Four of these hold a NEMA 23 motor to its block and carry a circuit board behind it. The motor must stay fixed when the board is taken away.

Datum: the rear face of the motor's flange, on one bolt hole's axis. The flange is 5 thick with 4.5 holes; behind it the block has M4 threads 9 deep. Beside the hole, the motor's body is cut away to a 5 mm radius about the axis, and the body runs back 51. The board's near face must come at 64. A standoff with an M4 stud 8 long clamps it, passing through its 1.6 thickness.

The cover's screws pull on each pillar with up to 750 N. The place is dry and warm. At four per product, we need 4,000 a year.

One part has to be both the motor's screw and the board's post. It is turned from 7 mm hexagon bar in free-cutting steel, so the spanner flats come with the stock. Across its corners the bar is 8.1 mm, which leaves almost 1 mm in the motor's 5 mm corner radius.

The body is 64 mm long. The M4 stud is 12 mm: 5 through the flange and 7 in the block. A relief 3 mm across and 1.5 long lets the shoulder seat fully on the flange.

Tightened to 1.2 N m, the stud is stretched with about 1.2 / (0.2 × 0.004) = 1,500 N, twice the cover's pull, so the flange stays clamped. In the relief's 7.1 mm² that is about 210 MPa.

The other end is tapped M4, 8 mm deep, for the 6.4 mm of standoff stud that comes through the board. Zinc plating keeps off rust.

CAD program (build123d, mm):

```python
"""Motor pillar."""

import math
from build123d import *

EDGE = 0.5
PITCH = {2: 0.4, 3: 0.5, 4: 0.7, 5: 0.8, 6: 1}
TAP_MOUTH, TAP_RUNOUT, DRILL_POINT = 0.2, 3, 140  # chamfer, pitches drilled past the thread, degrees
PILLAR_AF = 7
PILLAR_L = 64
PILLAR_STUD = 12
PILLAR_TAP = 8
RELIEF_D = 3
RELIEF_W = 1.5


def outline(corners, plane=Plane.XZ):
    """A sketch through corners (u, v) or (u, v, radius)."""
    with BuildSketch(plane) as sketch:
        Polygon(*[c[:2] for c in corners], align=None)
        for u, v, radius in [c for c in corners if len(c) == 3]:
            fillet(sketch.vertices().sort_by_distance((u, v, 0))[0], radius)
    return sketch.sketch


def stepped_hole(*steps):
    """Cuts a hole through (diameter, depth) steps at each current location."""
    with BuildPart() as cutter:
        revolve(outline([(0, 0), (0, -steps[-1][1]), *[(d / 2, -depth) for d, depth in reversed(steps) if d]]), Axis.Z)
    add(cutter.part, mode=Mode.SUBTRACT)


def mouth(d, depth=0, edge=EDGE):
    return (d + 2 * edge, depth), (d, depth + edge)


def point(d):
    """Length of a drill's point."""
    return d / 2 / math.tan(math.radians(DRILL_POINT / 2))


def tapped_hole(size, depth):
    core, drilled = size - PITCH[size], depth + TAP_RUNOUT * PITCH[size]
    stepped_hole(*mouth(size, edge=TAP_MOUTH), (size, depth), (core, depth), (core, drilled), (0, drilled + point(core)))


def hexagon_bar(flats, length):
    """Adds a hexagon from z = 0, its corners turned off at both ends."""
    with BuildSketch() as section:
        RegularPolygon(flats / 2, 6, major_radius=False)
    extrude(section.sketch, length)
    face, bevel = flats / 2 - TAP_MOUTH, flats / 8
    revolve(outline([(0, 0), (face, 0), (face + bevel, bevel), (face + bevel, length - bevel), (face, length), (0, length)]), Axis.Z, mode=Mode.INTERSECT)


with BuildPart() as pillar:
    hexagon_bar(PILLAR_AF, PILLAR_L)
    revolve(outline([(0, 0), (0, -PILLAR_STUD), (4 / 2 - EDGE, -PILLAR_STUD), (4 / 2, EDGE - PILLAR_STUD),
                     (4 / 2, -RELIEF_W), (RELIEF_D / 2, -RELIEF_W), (RELIEF_D / 2, 0)]), Axis.Z)
    with Locations((0, 0, PILLAR_L)):
        tapped_hole(4, PILLAR_TAP)

result = pillar.part
```
